This piece holds a heavy six-axis arm to a concrete floor and lets its cables in. Datum: the arm's vertical axis at floor level, X forward, Z up, mm.

- Reducer on top: seat at Z 190, flange 510, spigot 450 × 10 deep, 18 M12 on 480.
- Cable tube, 110 outside, fixed upright on the axis below Z 176, with free way beneath.
- Sliding stop at X 330: foot 64 × 12, travelling 60 each way along Y under a 112 × 216 cover seated at Z 190. The cover passes on 23 kN along Y.
- Connector plate at X −600, centre Z 100: M6 on 256 × 136. Its tray, 170 wide, reaches 130 inward.
- Hatch cover 238 × 236 above it, centre X −467, Z 180.
- Hose plate 146 × 64 at Y −312, Z 72.
- Loads: 20 kN m overturning, 7.75 kN m twist.
- Floor space 0.9 × 1.2 m.
- 1,200 a year.

The base needs a stiff pedestal, a cable room and a connector box in one piece, so I cast it in grey iron round sand cores. Stresses are low and patterns pay at this volume.

The foot is 770 square. Underneath, only four corner pads, 6 mm proud, are milled, and each lies under two of the eight 22 mm anchor holes. Tipping over a corner, the far two anchors sit about 0.96 m from the edge, so each takes about 20 / (2 × 0.96) = 10 kN. Diagonal ribs tie the corners to the body.

An 18 mm deck under the reducer gives the cable tube its seat. The room below is open to the floor, so whatever falls down the tube drains away. The connector box has walls of 12 mm or more and joins the body by a 290 mm neck that carries the cables through. A boss at the front holds the pocket for the sliding stop and six M12 threads for its cover.

The model, in FreeCAD:

```python
"""Base."""

import math
import FreeCAD as App
import Part
from FreeCAD import Vector

STOCK = 3  # left on cast faces that are machined
DRAFT = 2
LEAD_IN = 0.8
PITCHES = {3: 0.5, 4: 0.7, 5: 0.8, 6: 1, 8: 1.25, 10: 1.5, 12: 1.75, 14: 2, 16: 2, 20: 2.5}
WAYS = {"+X": (1, 0, 0), "-X": (-1, 0, 0), "+Y": (0, 1, 0), "-Y": (0, -1, 0), "+Z": (0, 0, 1), "-Z": (0, 0, -1)}


def facing(out, at=(0, 0, 0)):
    """The placement at a point whose own Z points the named way."""
    z = Vector(*WAYS[out])
    x = Vector(0, 1, 0) if out[1] == "X" else Vector(1, 0, 0)
    return App.Placement(Vector(at), App.Rotation(x, z.cross(x), z, "ZXY"))


def polar(radius, angle):
    return radius * math.cos(math.radians(angle)), radius * math.sin(math.radians(angle))


def spots(out, at, places):
    """Points of the face through at, from their places on it."""
    return [facing(out, at).multVec(Vector(*place)) for place in places]


def circle(out, at, d, count, start=0):
    return spots(out, at, [polar(d / 2, start + 360 * k / count) for k in range(count)])


def corners(width, height):
    return [(u * width / 2, v * height / 2) for u, v in ((1, 1), (-1, 1), (-1, -1), (1, -1))]


def rounded(width, height, radius):
    return [(*corner, radius) for corner in corners(width, height)]


def outline(points, inset=0):
    """A wire in XY through corners (u, v) or (u, v, radius); an inset needs them counterclockwise."""
    places = [Vector(point[0], point[1], 0) for point in points]
    ends, arcs = [], []
    for i, point in enumerate(points):
        a = (places[i] - places[i - 1]).normalize()
        b = (places[(i + 1) % len(places)] - places[i]).normalize()
        left_a, left_b = Vector(-a.y, a.x, 0), Vector(-b.y, b.x, 0)
        corner = places[i] + (left_a + left_b) * (inset / (1 + a.dot(b)))
        radius = point[2] if len(point) > 2 else 0
        if not radius:
            ends.append((corner, corner))
            arcs.append(None)
            continue
        turn = a.x * b.y - a.y * b.x
        side = 1 if turn > 0 else -1
        radius -= side * inset
        reach = radius * abs(turn) / (1 + a.dot(b))
        start, end = corner - a * reach, corner + b * reach
        centre = start + left_a * (side * radius)
        middle = centre + (corner - centre).normalize() * radius
        ends.append((start, end))
        arcs.append(Part.Arc(start, middle, end).toShape())
    edges = []
    for i, arc in enumerate(arcs):
        if arc:
            edges.append(arc)
        edges.append(Part.LineSegment(ends[i][1], ends[(i + 1) % len(ends)][0]).toShape())
    return Part.Wire(edges)


def turned(profile):
    """Revolves corners (radius, height) or (radius, height, fillet) about Z."""
    section = Part.Face(outline(profile))
    section.rotate(Vector(0, 0, 0), Vector(1, 0, 0), 90)
    return section.revolve(Vector(0, 0, 0), Vector(0, 0, 1), 360)


def placed(shape, placement):
    return shape.transformed(placement.toMatrix())


def raised(points, height, placement, taper=DRAFT):
    """Extrudes an outline along the placement's Z, with draft."""
    if taper:
        end = outline(points, height * math.tan(math.radians(taper)))
        end.translate(Vector(0, 0, height))
        solid = Part.makeLoft([outline(points), end], True, True)
    else:
        solid = Part.Face(outline(points)).extrude(Vector(0, 0, height))
    return placed(solid, placement)


def tap_drill(d):
    return round(d - PITCHES[d] + 0.01, 1)


def faced(out, at, d, inner=0, rise=STOCK + 1):
    tool = Part.makeCylinder(d / 2, rise)
    if inner:
        tool = tool.cut(Part.makeCylinder(inner / 2, rise))
    return placed(tool, facing(out, at))


def flat(out, at, size, rise=STOCK + 1):
    return raised(rounded(*size, 10), rise, facing(out, at), 0)


def bored(out, at, d, depth):
    tool = turned([(0, 0), (d / 2 + LEAD_IN, 0), (d / 2, -LEAD_IN), (d / 2, -depth), (0, -depth)])
    return placed(tool, facing(out, at))


def drilled(out, points, d, depth):
    tool = Part.makeCylinder(d / 2, depth, Vector(0, 0, -depth))
    return [placed(tool, facing(out, point)) for point in points]


def tapped(out, points, d, depth, through=False, spare=3):
    """Tapped holes; spare: pitches drilled deeper."""
    if through:
        return drilled(out, points, d, depth)
    core, floor = tap_drill(d) / 2, -depth - spare * PITCHES[d]
    tool = turned([(0, 0), (d / 2, 0), (d / 2, -depth), (core, -depth), (core, floor), (0, floor - 0.36 * core)])
    return [placed(tool, facing(out, point)) for point in points]


GREASE_THREAD = 8


def grease_port(out, at, wall):
    """For a nipple or a drain plug. Each axis has its nipple on one side of the reducer and its drain on the other, so that fresh grease drives the old out."""
    return tapped(out, [at], GREASE_THREAD, wall, True)


S_STOP_RADIUS = 330
SLIDER_TRAVEL = 60
SLIDER_FOOT = (64, 12)
SLIDER_PLAY = 0.3
SLIDER_COVER = (112, 216)
FOOT_SIDE, FOOT_TOP, FOOT_PAD, FOOT_RELIEF = 770, 32, 170, 6
BASE_TOP, BASE_DECK = 190, 158
BOX_BACK, BOX_FRONT, BOX_WIDTH, BOX_WALL = -600, -380, 500, 12  # the connector box, which stands out behind the foot
BOX_NECK, BOX_MIDDLE, BOX_FLOOR = 290, 100, 30  # the neck joins it to the body
BOX_WINDOW = (230, 110)
HATCH_AT, HATCH, HATCH_COVER = (BOX_BACK + 133, 0, 180), (208, 184), (238, 236)  # over the board, the battery and the harness's clamp
EARTH_AT, EARTH_LEDGE = (BOX_BACK + 43, 78, 168), 30  # in a corner of the hatch
HOSE_PORT_AT, HOSE_WINDOW, UNION_PLATE = (0, -312, 72), (108, 36), (146, 64)  # water and air come in here, away from the electrics
SLIDER_AT = (S_STOP_RADIUS, 0, BASE_TOP)
SLIDER_FLOOR = BASE_TOP - SLIDER_FOOT[1] - SLIDER_PLAY
BASE_CLAMP_SPACING, BASE_CLAMP_AT = 40, (BOX_BACK + 198, 0, BOX_FLOOR)  # DIN 3015-1, with two M6 screws, for the harness
S_CASE = 450
S_SPIGOT = 10
TUBE = 110
ANCHOR_POINTS = spots("+Z", (0, 0, FOOT_TOP), corners(690, 560) + corners(560, 690))
ANCHORS = drilled("+Z", ANCHOR_POINTS, 22, FOOT_TOP)
S_CASE_TAPS = tapped("+Z", circle("+Z", (0, 0, BASE_TOP), 480, 18, 10), 12, 24)
PLATE_TAPS = tapped("-X", spots("-X", (BOX_BACK, 0, BOX_MIDDLE), [*corners(256, 136), (0, 68), (0, -68)]), 6, 12)
HATCH_TAPS = tapped("+Z", spots("+Z", HATCH_AT, [*corners(184, 212), (0, 106), (0, -106)]), 6, 12, spare=1.6)
EARTH_TAP = tapped("+Z", [EARTH_AT], 6, 17, True)
UNION_PLATE_TAPS = tapped("-Y", spots("-Y", HOSE_PORT_AT, corners(128, 44)), 6, 12)
DOG_COVER_TAPS = tapped("+Z", spots("+Z", SLIDER_AT, [*corners(90, 150), (45, 0), (-45, 0)]), 12, 22, spare=1.6)
BASE_CLAMP_TAPS = tapped("+Z", circle("+Z", BASE_CLAMP_AT, BASE_CLAMP_SPACING, 2, 90), 6, 13)
SHIPPING_POINTS = spots("+Z", (0, 0, FOOT_TOP), corners(300, 700))
SHIPPING_TAPS = tapped("+Z", SHIPPING_POINTS, 20, FOOT_TOP - FOOT_RELIEF, True)  # for the two brackets by which crane or fork lifts the robot
S_DRAIN = grease_port("-Y", (42, -258, BASE_TOP - S_SPIGOT - 2), 43)
FOOT_PADS = corners(FOOT_SIDE - FOOT_PAD, FOOT_SIDE - FOOT_PAD)
BASE_FACES = [
    *[flat("-Z", (x, y, 0), (FOOT_PAD + 10, FOOT_PAD + 10)) for x, y in FOOT_PADS],
    *[faced("+Z", point, 46, 0, STOCK + 3) for point in ANCHOR_POINTS + SHIPPING_POINTS],
    faced("+Z", (0, 0, BASE_TOP), 530, S_CASE - 12),
    flat("+Z", HATCH_AT, (HATCH_COVER[0] + 4, HATCH_COVER[1] + 4)),
    faced("+Z", EARTH_AT, 24),
    flat("+Z", SLIDER_AT, (SLIDER_COVER[0] + 18, SLIDER_COVER[1] + 18)),
    flat("+Z", (S_STOP_RADIUS, 0, SLIDER_FLOOR), (SLIDER_FOOT[0] + 1, SLIDER_FOOT[0] + 2 * SLIDER_TRAVEL + 2), BASE_TOP - SLIDER_FLOOR + 0.5)]
BASE_SEATS = [
    bored("+Z", (0, 0, BASE_TOP), S_CASE, S_SPIGOT + 2),
    bored("+Z", (0, 0, BASE_TOP - S_SPIGOT - 4), TUBE, BASE_TOP - S_SPIGOT - 4 - BASE_DECK + 1)]
BASE_HOLES = [
    *ANCHORS, *SHIPPING_TAPS,
    *drilled("+Z", spots("+Z", (0, 0, FOOT_TOP + 2), [(0, 355), (0, -355)]), 16, FOOT_TOP + 2),
    *HATCH_TAPS, *EARTH_TAP, *DOG_COVER_TAPS,
    *S_CASE_TAPS, *BASE_CLAMP_TAPS, *PLATE_TAPS, *UNION_PLATE_TAPS, *S_DRAIN]


def base_blank():
    top, floor = BASE_TOP + STOCK, BASE_TOP - S_SPIGOT - 4
    foot = raised(rounded(FOOT_SIDE, FOOT_SIDE, 50), FOOT_TOP + 2 - FOOT_RELIEF, facing("+Z", (0, 0, FOOT_RELIEF)))
    body = turned([(0, FOOT_TOP), (305, FOOT_TOP), (262, 140, 60), (260, top), (S_CASE / 2 - STOCK, top), (S_CASE / 2 - STOCK - 0.5, floor), (0, floor)])
    base = foot.fuse(body).removeSplitter()
    # The circle where the body meets the foot
    base = base.makeFillet(12, [e for e in base.Edges if isinstance(e.Curve, Part.Circle) and e.Curve.Radius > 300 and abs(e.CenterOfMass.z - FOOT_TOP - 2) < 0.01])
    pieces = []
    for x, y in FOOT_PADS:
        pieces.append(raised(rounded(FOOT_PAD - 4, FOOT_PAD - 4, 48), FOOT_RELIEF + STOCK, facing("-Z", (x, y, FOOT_RELIEF))))
    for angle in (45, 135, 225, 315):
        low = outline([(200, -11), (450, -11, 10), (450, 11, 10), (200, 11)])
        high = outline([(200, -7), (256, -7, 6), (256, 7, 6), (200, 7)])
        high.translate(Vector(0, 0, 120))
        rib = Part.makeLoft([low, high], True, True)
        pieces.append(placed(rib, App.Placement(Vector(0, 0, FOOT_TOP), App.Rotation(Vector(0, 0, 1), angle))))
    half = [(-215, BOX_NECK / 2 + 6), (BOX_FRONT, BOX_NECK / 2 + 6, 12), (BOX_FRONT, BOX_WIDTH / 2 + 6, 16), (BOX_BACK - 9, BOX_WIDTH / 2 + 6, 12)]
    pieces.append(raised([*half, *[(x, -y, *radius) for x, y, *radius in half[::-1]]], 2 * BOX_MIDDLE - 24, facing("+Z", (0, 0, FOOT_RELIEF))))
    box_end = Part.makeBox(20, 2 * BOX_WIDTH, 4 * BOX_MIDDLE, Vector(BOX_BACK - 20, -BOX_WIDTH, -BOX_MIDDLE))
    # Bosses for the hoses' plate and for the stop dog
    side, front = UNION_PLATE[0] / 2 + 7, S_STOP_RADIUS + SLIDER_COVER[0] / 2 + 9
    pieces.append(raised([(-side, HOSE_PORT_AT[1] - 6, 6), (side, HOSE_PORT_AT[1] - 6, 6), (side, -240), (-side, -240)], HOSE_PORT_AT[2] + UNION_PLATE[1] / 2 + 2 - FOOT_TOP, facing("+Z", (0, 0, FOOT_TOP))))
    hose_end = Part.makeBox(2 * UNION_PLATE[0], 10, 100, Vector(-UNION_PLATE[0], HOSE_PORT_AT[1] - 10, FOOT_TOP + 2))
    side = SLIDER_COVER[1] / 2 + 8
    pieces.append(raised([(222, -side), (front, -side, 18), (front, side, 18), (222, side)], top - FOOT_RELIEF, facing("+Z", (0, 0, FOOT_RELIEF))))
    base = base.multiFuse(pieces).removeSplitter()
    return base.cut([box_end, hose_end]).removeSplitter()


def base_room():
    width, height = BOX_WINDOW
    room = turned([(0, -40), (292, -40), (292, FOOT_RELIEF + 14), (246, 128, 30), (214, 148, 10), (208, BASE_DECK, 8), (TUBE / 2 - STOCK, BASE_DECK), (TUBE / 2 - STOCK, BASE_TOP + 10), (TUBE / 2 - STOCK - 4, BASE_TOP + 45), (0, BASE_TOP + 45)])
    pieces = [raised(rounded(width, height, 20), 60, facing("+X", (BOX_BACK - 30, 0, BOX_MIDDLE)), 0)]
    ceiling = HATCH_AT[2] - 17
    inside = facing("+X", (BOX_BACK + 20, 0, (ceiling + BOX_FLOOR) / 2))
    pieces.append(raised(rounded(BOX_NECK - 2 * BOX_WALL, ceiling - BOX_FLOOR, 20), -215 - BOX_BACK, inside, 0))
    for side in (1, -1):
        wing = [(x, side * y, 12) for x, y in ((BOX_BACK + BOX_WALL, 138), (BOX_FRONT - BOX_WALL - 6, 138), (BOX_FRONT - BOX_WALL - 6, BOX_WIDTH / 2 - BOX_WALL), (BOX_BACK + BOX_WALL, BOX_WIDTH / 2 - BOX_WALL))]
        pieces.append(raised(wing[::side], HATCH_AT[2] - FOOT_RELIEF - 2 * BOX_WALL, facing("+Z", (0, 0, FOOT_RELIEF + BOX_WALL)), 0))
    pieces.append(raised(rounded(BOX_WIDTH - 4 * BOX_WALL, ceiling - BOX_FLOOR, 12), BOX_FRONT - BOX_BACK - 44, inside, 0))
    pieces.append(raised(rounded(*HOSE_WINDOW, 12), 110, facing("+Y", (HOSE_PORT_AT[0], HOSE_PORT_AT[1] - 30, HOSE_PORT_AT[2])), 0))
    side = SLIDER_COVER[1] / 2 - 10
    pieces.append(raised([(303, -30), (379, -30), (379, FOOT_RELIEF), (374, 162, 10), (252, 162, 10), (262, 134, 20), (303, 30, 30)], 2 * side, facing("-Y", (0, side, 0)), 0))
    pieces.append(raised(rounded(*HATCH, 12), 46, facing("+Z", (*HATCH_AT[:2], HATCH_AT[2] - 20))))
    ledge = raised(rounded(EARTH_LEDGE + 10, EARTH_LEDGE + 10, 6), 18, facing("+Z", (EARTH_AT[0] - 10, EARTH_AT[1] + 10, EARTH_AT[2] - 16)), 0)
    return room.multiFuse(pieces).removeSplitter().cut(ledge).removeSplitter()


def casting(blank, room, *cuts):
    """A casting as it leaves the machines: its blank, less its cored room, less what is machined: faces, then seats, then holes."""
    piece = blank.cut(room).removeSplitter()
    for solids in cuts:
        piece = piece.cut(solids).removeSplitter()
    return piece


result = casting(base_blank(), base_room(), BASE_FACES, BASE_SEATS, BASE_HOLES)
Part.show(result)
```
